Your plate is the floor of a vacuum head that lifts cartons. The head above it measures 215 × 340 mm, with 6 mm corner radii. Its chamber is 167 × 292 mm, and the wall of 24 mm round it can be tapped 11 mm deep. A rubber gasket covers that wall.

Below the plate goes a foam pad of the same outline. It has 40 open cells, 24 mm across, in 5 rows of 8 at a pitch of 36 mm, centred on the head. Under the wall it also has a 16 mm hole round the head of each screw that holds your plate.

The chamber is held at up to 0.6 bar of vacuum by an ejector that draws 360 l/min of free air, and less as the vacuum deepens. Cartons often cover only half of the cells, and the head must still hold. Mass counts against the payload. The air is dusty and damp. We need 1,500 a year.

An open cell must not spoil the vacuum for the rest, so each cell gets its own 0.8 mm hole. It passes about 0.5 mm² × 0.2 l/s per mm² × 0.7 = 0.07 l/s, or 4 l/min. With 20 cells open the leak is some 85 l/min. Whether the ejector keeps enough vacuum at that flow is to be tested.

The plate is 5052 aluminium sheet for its low mass, laser cut to the head's outline. The 40 small holes are drilled afterwards, because their bore sets the flow. It is anodised, as a thick coat could close them.

At full vacuum with the cells open, air presses on the span over the chamber: 0.56 × 0.06 × 167² / 4² = 59 MPa at 4 mm thickness, under a third of yield.

Ten 4.5 mm holes for M4 screws follow the middle of the wall, about 100 mm apart, to press the gasket evenly.

CAD program (build123d, mm):

```python
"""Suction plate."""

import math
from collections import namedtuple
from build123d import *

Z = Vector(0, 0, 1)
Holes = namedtuple("Holes", "mouths out d depth kind")


def polar(r, angle, centre=(0, 0)):
    return centre[0] + r * math.cos(math.radians(angle)), centre[1] + r * math.sin(math.radians(angle))


def circle_of(d, count, start=0, centre=(0, 0)):
    return [polar(d / 2, start + 360 * k / count, centre) for k in range(count)]


def grid(us, vs):
    return [(u, v) for u in us for v in vs]


def both(*values):
    return [s * v for v in values for s in (-1, 1)]


def at_z(spots, z):
    return [(x, y, z) for x, y in spots]


CENTRE = [(0, 0)]
PITCH = {3: 0.5, 4: 0.7, 5: 0.8, 6: 1, 8: 1.25, 10: 1.5, 12: 1.75, 16: 2, 20: 1.5, 24: 3}  # coarse, but for the M20 of the taper plugs
CLEAR = {3: 3.4, 4: 4.5, 5: 5.5, 6: 6.6, 8: 9, 10: 11, 12: 13.5, 16: 17.5, 24: 26}
LEAD_IN = 1
DRILL_POINT, JIG_POINT = 140, 118
PEDESTAL = 900
TOP_HOLE = 420
TOP_PLATE = 32
FOOT, FOOT_THICK, ANCHOR_AT = 300, 20, 120
PLINTH = [(300, -250, 32), (300, 250, 32), (255, 305, 32), (-255, 305, 32), (-300, 250, 32), (-300, -250, 32), (-255, -305, 32), (255, -305, 32)]
BOX_OUTLINE = [(-290, -175, 32), (-290, 175, 32), (-690, 175, 32), (-690, -175, 32)]
HATCH = (325, 310)
PANEL_WINDOW = (290, 104)
COVER_LAP, SCREW_LAP, SHEET = 22, 11, 3
GASKET = 1.5
BAY_AT = -487.5
BAY_FLOOR = (455, 410)
FLOOR_SCREWS = grid((-190, -95, 0, 95, 190), both(196)) + grid(both(220), both(50, 145))
PLINTH_SCREWS = grid([321], both(150)) + grid(both(150), both(326))
STOP_ANGLE = 50
STOP_R = 385
MAST_X = 394
MAST = 60
BRACKET_FOOT, HOSE_EYE, HOSE_RISE, HOSE_GUIDE, BRACKET_THICK = (MAST_X + MAST / 2, 215), (520, 320), 60, (730, 330), 6
RING_BAR = 12
CAN_D = 219
CAN_WALL = 8
CAN_HEAD = 20
TRUSS_END = 610
END_PLATE = (120, 390, 8)
RAIL_Y = 110
RAIL_SCREWS = (505, 532, 559)
HEAD = (215, 340, 35)
HEAD_WALL = 24
SUCTION_SHEET, FOAM, SUCTION_HOLES = 4, 20, grid(range(-72, 73, 36), range(-126, 127, 36))
RESTRICTOR = 0.8  # an uncovered cell leaks 4.3 l/min, so a head holds with part of its face open
HOOK_THICK = 8
HOOK_OUTLINE = [(0, 0, 24), (175, -4, 8), (244, 4, -8), (264, -26, 5), (260, 32, 10), (165, 48, -30)]  # put out, the tips pass a pallet 1000 wide
HOOK_SHAFT_D = 20
CLAMP_SCREW = 46
CLAMP_TAB = (30, 112, 8)
POWER_AT, POWER_CUT, POWER_SCREWS = (0, 22), (112, 36), grid(both(65), both(16))
ROUND_SOCKETS = {"signal": ((-108, 22), 20), "tool": ((-40, -30), 16), "air": ((0, -30), 20)}
BUTTONS, EARTH_AT = grid((100, 128), (-22, 22)), (-112, -28)
GUARD_AT, GUARD, GUARD_WELL = (114, 0), (66, 84, 15), 20
SMB_AT = (-520, 88)
SMB_HOLES = grid(both(69), both(39)) + grid([0], both(39))
BRAKE_AT = (-540, -100)
BRAKE_HOLES = grid(both(49), both(24)) + grid([0], both(24))
BATTERY_AT, BATTERY_HOLES = (-430, -110), grid([0], both(38))


def lap_screws(window, us, vs):
    """Screws round an opening: at its corners, and at us and vs along its sides."""
    u, v = window[0] / 2 + SCREW_LAP, window[1] / 2 + SCREW_LAP
    return grid([-u, *us, u], both(v)) + grid(both(u), vs)


HATCH_SCREWS, PANEL_SCREWS = lap_screws(HATCH, both(58), both(55)), lap_screws(PANEL_WINDOW, both(52), [])
SUCTION_SCREWS = grid(both((HEAD[0] - HEAD_WALL) / 2), both(50, 150)) + grid([0], both((HEAD[1] - HEAD_WALL) / 2))


def outline(circles, inset=0):
    """The face inside a band drawn anticlockwise round the circles."""
    circles = [(Vector(x, y), r - inset) for x, y, r in circles]
    if len(circles) == 1:
        return Face(Wire.make_circle(circles[0][1], Plane(circles[0][0])))
    pairs = list(zip(circles, circles[1:] + circles[:1]))
    normals = [math.atan2((q - p).Y, (q - p).X) - math.acos((r - s) / (q - p).length) for (p, r), (q, s) in pairs]
    out, edges = lambda a: Vector(math.cos(a), math.sin(a)), []
    for ((p, r), (q, s)), a, b in zip(pairs, normals, normals[1:] + normals[:1]):
        turn = (b - a) % math.tau if s > 0 else -((a - b) % math.tau)
        edges += [Edge.make_line(p + out(a) * r, q + out(a) * s), Edge.make_three_point_arc(*(q + out(a + turn * f) * s for f in (0, 0.5, 1)))]
    return Face(Wire(edges))


def oblong(long, wide, r, at=(0, 0)):
    """The circles of a rectangle with round corners."""
    return [(at[0] + u * (long / 2 - r), at[1] + v * (wide / 2 - r), r) for u, v in ((1, -1), (1, 1), (-1, 1), (-1, -1))]


def turned(profile):
    """A closed profile of (diameter, z) revolved about z."""
    return Solid.revolve(Face(Wire.make_polygon([(d / 2, 0, z) for d, z in profile])), 360, Axis.Z)


def drilled_to(h):
    """The drill that a hole takes, and the depth of its full diameter."""
    if h.kind.startswith("tap"):
        return round(h.d - PITCH[h.d], 2), h.depth + (3 * PITCH[h.d] if h.kind == "tap" else 0)
    return (h.d - 0.3, h.depth + 2) if h.kind == "ream" else (h.d, h.depth)


def cut_holes(*patterns):
    """Cuts patterns of holes in the piece that is being built."""
    for h in patterns:
        wall = [(h.d + 2 * LEAD_IN, 0), (h.d, -LEAD_IN)] if h.kind == "seat" else [(h.d, 0)]
        wall.append((h.d, -h.depth))
        d, deep = drilled_to(h)
        if h.kind in ("tap", "ream"):
            wall += [(d, -h.depth), (d, -deep)]
        point = d / 2 / math.tan(math.radians((JIG_POINT if h.kind in ("blind", "dowel") else DRILL_POINT) / 2)) if h.kind in ("tap", "ream", "blind", "dowel") else 0
        tool = turned([(0, 0), *wall, (0, -deep - point)])
        add([Plane(mouth, z_dir=h.out).location * tool for mouth in h.mouths], mode=Mode.SUBTRACT)


CAN_BORE = CAN_D - 2 * CAN_WALL
HEAD_ROOM = oblong(HEAD[0] - 2 * HEAD_WALL, HEAD[1] - 2 * HEAD_WALL, 12)
Flat = namedtuple("Flat", "thick outlines windows holes")


def lid(window):
    return oblong(window[0] + 2 * COVER_LAP, window[1] + 2 * COVER_LAP, 12)


def shifted(spots, by):
    return [(x + by[0], y + by[1]) for x, y in spots]


STANDOFFS = shifted(SMB_HOLES, SMB_AT) + shifted(BRAKE_HOLES, BRAKE_AT) + shifted(BATTERY_HOLES, BATTERY_AT)
GUARD_SCREWS = shifted(grid(both(14), [0]), GUARD_AT)
EYE_SCREWS, RING_SLOT = circle_of(2 * CLAMP_SCREW, 2, HOSE_RISE - 90, HOSE_EYE), shifted(grid(both(36), [0]), HOSE_GUIDE)
FLATS = {
    "Pedestal foot": Flat(FOOT_THICK, [oblong(FOOT, FOOT, 15)], [], [(22, grid(both(ANCHOR_AT), both(ANCHOR_AT))), (30, CENTRE)]),
    "Pedestal top": Flat(TOP_PLATE, [oblong(PEDESTAL, PEDESTAL, 20)], [], [(TOP_HOLE, CENTRE)]),
    "Balancer head": Flat(CAN_HEAD, [[(0, 0, CAN_BORE / 2 - 0.1)]], [], []),
    "Floor plate": Flat(SHEET, [oblong(*BAY_FLOOR, 30)], [], [(7, FLOOR_SCREWS), (4.2, shifted(STANDOFFS, (-BAY_AT, 0)))]),
    "Floor gasket": Flat(GASKET, [oblong(*BAY_FLOOR, 30)], [oblong(BAY_FLOOR[0] - 36, BAY_FLOOR[1] - 40, 10)], [(7, FLOOR_SCREWS)]),
    "Plinth plate": Flat(SHEET, [[(x, y, r - 2) for x, y, r in PLINTH]], [BOX_OUTLINE], [(7, PLINTH_SCREWS), (30, [(60, 0), polar(STOP_R, STOP_ANGLE)])]),
    "Button guard": Flat(GUARD[2], [oblong(*GUARD[:2], 10, GUARD_AT)], [], [(GUARD_WELL, BUTTONS)]),
    "Hatch cover": Flat(SHEET, [lid(HATCH)], [], [(7, HATCH_SCREWS)]),
    "Hatch gasket": Flat(GASKET, [lid(HATCH)], [oblong(*HATCH, 20)], [(7, HATCH_SCREWS)]),
    "Connector plate": Flat(SHEET, [lid(PANEL_WINDOW)], [oblong(*POWER_CUT, 3, POWER_AT)],
                            [(7, PANEL_SCREWS), (CLEAR[4], shifted(POWER_SCREWS, POWER_AT) + GUARD_SCREWS), (12.4, BUTTONS), (CLEAR[6], [EARTH_AT]), *[(d + 0.4, [at]) for at, d in ROUND_SOCKETS.values()]]),
    "Connector gasket": Flat(GASKET, [lid(PANEL_WINDOW)], [oblong(*PANEL_WINDOW, 14)], [(7, PANEL_SCREWS)]),
    "Hose bracket": Flat(BRACKET_THICK, [[(*BRACKET_FOOT, 18), *((*at, 18) for at in EYE_SCREWS)], [(*HOSE_EYE, 14), (*RING_SLOT[1], 22)]], [[(*at, RING_BAR / 2 + 0.1) for at in RING_SLOT]], [(CLEAR[6], EYE_SCREWS)]),
    "End plate": Flat(END_PLATE[2], [oblong(*END_PLATE[:2], 6, (TRUSS_END - 5 - END_PLATE[0] / 2, 0))], [], [(CLEAR[8], grid(RAIL_SCREWS, (-RAIL_Y, 0, RAIL_Y)))]),
    "Clamp tab": Flat(CLAMP_TAB[2], [oblong(*CLAMP_TAB[:2], 6)], [], []),
    "Head gasket": Flat(GASKET, [oblong(*HEAD[:2], 6)], [HEAD_ROOM], [(5, SUCTION_SCREWS)]),
    "Suction plate": Flat(SUCTION_SHEET, [oblong(*HEAD[:2], 6)], [], [(CLEAR[4], SUCTION_SCREWS)]),
    "Foam pad": Flat(FOAM, [oblong(*HEAD[:2], 6)], [], [(24, SUCTION_HOLES), (16, SUCTION_SCREWS)]),
    "Pallet hook": Flat(HOOK_THICK, [HOOK_OUTLINE], [], [(HOOK_SHAFT_D + 0.2, CENTRE)])}


def flat_face(name):
    flat = FLATS[name]
    with BuildSketch() as sketch:
        add([outline(o) for o in flat.outlines])
        for window in flat.windows:
            add(outline(window), mode=Mode.SUBTRACT)
        for d, spots in flat.holes:
            with Locations(*spots):
                Circle(d / 2, mode=Mode.SUBTRACT)
    return sketch.face()


def make_flat(name, *holes):
    with BuildPart() as part:
        extrude(flat_face(name), FLATS[name].thick, dir=Z)
        cut_holes(*holes)
    return part.part


RESTRICTORS = Holes(at_z(SUCTION_HOLES, SUCTION_SHEET), Z, RESTRICTOR, SUCTION_SHEET, "drill")

result = make_flat('Suction plate', RESTRICTORS)
```
